A drone's arm leaves its sealed box here. This part grips the tube and ties it to the floor and lid.

Datum: the arm's axis at the box's outer face; x outward, z up.

- Floor and lid lie at z = -30 and +30. Each takes two M4 screws at x = -7.5, y = ±25.
- Over the outer 3 mm, the lid sits on a gasket squeezed to 1 mm.
- Neighbouring walls end 2 mm short of the part's sides at y = ±31. Sealant fills these gaps and beds the tube in the part.
- The tube, 40 to 40.15 mm across with a 1.5 mm wall, passes right through. On top at x = 13 it has a 2.9 mm hole for an M4 locating screw: 2.5 mm of thread and a 2.8 x 1.5 dog under its head. The dog mustn't reach the tube's bore, where leads run.

The tube pushes up with 1.5 kN at peak thrust. Fitters must be able to release it from outside. Spray must stay out. 1,200 a year.

Gripping a round tube and bolting flat to two plates makes this a block with a collar, milled from 6061-T6 and anodised.

The plate part is 62 x 60 x 12 mm, tapped M4 from above and below. If two screws took all 1.5 kN, each would see 750 N over 8.8 mm², or 85 MPa. A 1 mm step along the top outer edge makes room for the gasket.

The collar stands 26 mm out, where one pinch screw under the tube can be reached. The 40.2 bore accepts the largest tube, and a 1.5 mm slit closes the play in the collar. In the plate part and the collar's first 4 mm, which the slit doesn't open, the bore stays up to 0.2 mm wider than the tube, and there the sealant keeps spray out. An 8 mm rib behind the face shuts the slit's run-out off from the box.

The slit is cut by a 63 mm saw with its centre at z = -49.5, stopped at x = 15. A 40 mm saw that cuts as high would have its centre only 5.3 mm below the pinch lug, and its clamping flanges need about 9. The larger saw's 32 mm flanges pass 0.8 mm below the lug, and its run-out leaves 2.3 mm of the rib at the floor.

The locating screw seats on a flat 22.8 mm from the axis, so its dog ends at 18.8, 0.3 short of the bore. Pockets behind the face save weight.

The part in CadQuery (millimetres):

```python
"""Root socket. x outward from the box's corner face."""

import math
import cadquery as cq

ARM_D = 40
TUBE_PLAY, LEAD_IN = 0.2, 0.5  # the seats take drawn tube at its upper limit, +0.15 and anodised; their slits draw the play shut
ARM_BORE = ARM_D + TUBE_PLAY
TAP_DRILL = {3: 2.5, 4: 3.3, 5: 4.2, 8: 6.8}
PITCH = {3: 0.5, 4: 0.7, 5: 0.8, 6: 1, 8: 1.25}
BOX_H = 60
GASKET_GAP = 1
SOCKET_W, SOCKET_T, SOCKET_COLLAR, SOCKET_PINCH, SOCKET_KEY = 62, 12, 26, 17, 13
SOCKET_FACE, SOCKET_SCREW_X, SOCKET_SCREW_Y, SOCKET_SLIT_END, SOCKET_RIB = 3.3, -7.5, 25, 15, 8
COLLAR_D, RIB_W, RIB_DEPTH, RIB_BLEND = 46, 16, 33, 6.5
PINCH_Z, PINCH_SEAT, PINCH_CBORE, PINCH_HOLE, LUG_ROOT, LUG_BLEND = -27, 5, 7.5, 4.8, -23.5, 4.5
SLIT, SAW_D, SAW_Z = 1.5, 63, -49.5  # the slit ends in the run-out of its saw, whose 32 mm flanges pass below the lug
KEY_SEAT = 22.8


def block(x0, x1, y0, y1, z0, z1):
    """A box between two corners."""
    return cq.Workplane("XY", origin=(x0, y0, z0)).box(x1 - x0, y1 - y0, z1 - z0, centered=False)


def pocket(y0, y1, z0, z1):
    """What is taken off behind the socket's face, with rounded corners."""
    return (
        cq.Workplane("YZ", origin=(-SOCKET_T, (y0 + y1) / 2, (z0 + z1) / 2))
        .rect(abs(y1 - y0), abs(z1 - z0))
        .extrude(SOCKET_T - SOCKET_FACE)
        .edges("|X")
        .fillet(LUG_BLEND)
    )


def tapped(size, depth):
    """A blind thread down from the box's top, and the drilled hole that runs on under it."""
    core, end, top = TAP_DRILL[size] / 2, depth + 3 * PITCH[size], BOX_H / 2
    tip = end + core * math.tan(math.radians(31))
    return (
        cq.Workplane("XZ")
        .polyline([(0, top), (size / 2, top), (size / 2, top - depth), (core, top - depth), (core, top - end), (0, top - tip)])
        .close()
        .revolve(360, (0, 0), (0, 1))
    )


def collar():
    """A pinch collar, with its rib below and the key screw's flat above."""
    return (
        cq.Workplane("YZ")
        .circle(COLLAR_D / 2)
        .extrude(SOCKET_COLLAR)
        .union(block(0, SOCKET_COLLAR, -RIB_W / 2, RIB_W / 2, -RIB_DEPTH, 0))
        .edges("|X")
        .filter(lambda e: abs(math.hypot(e.Center().y, e.Center().z) - COLLAR_D / 2) < 0.01 and abs(e.Center().z) > 1)
        .fillet(RIB_BLEND)
        .cut(block(0, SOCKET_COLLAR, -RIB_W, RIB_W, KEY_SEAT, COLLAR_D))
    )


def lug_relief(x0, x1, x):
    """What is taken off a pinch rib on both sides of its lug."""
    low = -RIB_DEPTH + 0.3
    return (
        cq.Workplane("XZ")
        .polyline([
            (x0, -45), (x0, LUG_ROOT), (x - 9, LUG_ROOT), (x - 4.5, low),
            (x + 4.5, low), (x + 9, LUG_ROOT), (x1, LUG_ROOT), (x1, -45),
        ])
        .close()
        .extrude(30, both=True)
        .edges("|Y")
        .filter(lambda e: abs(e.Center().z - low) < 0.01)
        .fillet(4)
        .edges("|Y and >Z")
        .fillet(LUG_BLEND)
    )


part = collar().cut(lug_relief(0, SOCKET_COLLAR + 12, SOCKET_PINCH))
part = part.union(block(-SOCKET_T, 0, -SOCKET_W / 2, SOCKET_W / 2, -BOX_H / 2, BOX_H / 2))
part = part.cut(block(-SOCKET_FACE, 0, -SOCKET_W, SOCKET_W, BOX_H / 2 - GASKET_GAP, BOX_H))  # rebate for the lid's gasket
part = part.cut(pocket(-19, 19, COLLAR_D / 2, BOX_H))
for side in (-1, 1):  # waisted behind its face, but for a rib that shuts the slit off from the box
    part = part.cut(pocket(side * COLLAR_D / 2, side * SOCKET_W, -14, 14))
    part = part.cut(pocket(side * SOCKET_RIB / 2, side * 19, -COLLAR_D / 2, -BOX_H))

# A bore with a lead-in.
seat = (
    cq.Workplane("XY")
    .polyline([
        (SOCKET_COLLAR, 0),
        (SOCKET_COLLAR, ARM_BORE / 2 + LEAD_IN),
        (SOCKET_COLLAR - LEAD_IN, ARM_BORE / 2),
        (-SOCKET_T, ARM_BORE / 2),
        (-SOCKET_T, 0),
    ])
    .close()
    .revolve(360, (0, 0), (1, 0))
)
part = part.cut(seat)

# What a slitting saw sweeps between two places of its centre.
saw_cut = (
    cq.Workplane("XZ", origin=((SOCKET_COLLAR + SAW_D + SOCKET_SLIT_END) / 2, 0, SAW_Z))
    .slot2D(SOCKET_COLLAR + SAW_D - SOCKET_SLIT_END + SAW_D, SAW_D)
    .extrude(SLIT / 2, both=True)
)
part = part.cut(saw_cut)

# For a screw across the slit, its head towards +y.
pinch = cq.Workplane("XZ", origin=(SOCKET_PINCH, 0, PINCH_Z))
part = (
    part.cut(pinch.workplane(offset=-PINCH_SEAT).circle(PINCH_CBORE / 2).extrude(-25))
    .cut(pinch.circle(PINCH_HOLE / 2).extrude(-PINCH_SEAT))
    .cut(pinch.circle(4 / 2).extrude(25))
)

# For the screw that clocks an arm tube.
part = part.cut(cq.Workplane("XY", origin=(SOCKET_KEY, 0, ARM_D / 2 - 4)).circle(4 / 2).extrude(8))

thread = tapped(4, 10)
for y in (-SOCKET_SCREW_Y, SOCKET_SCREW_Y):
    for tool in (thread, thread.mirror("XY")):
        part = part.cut(tool.translate((SOCKET_SCREW_X, y, 0)))

result = part
```
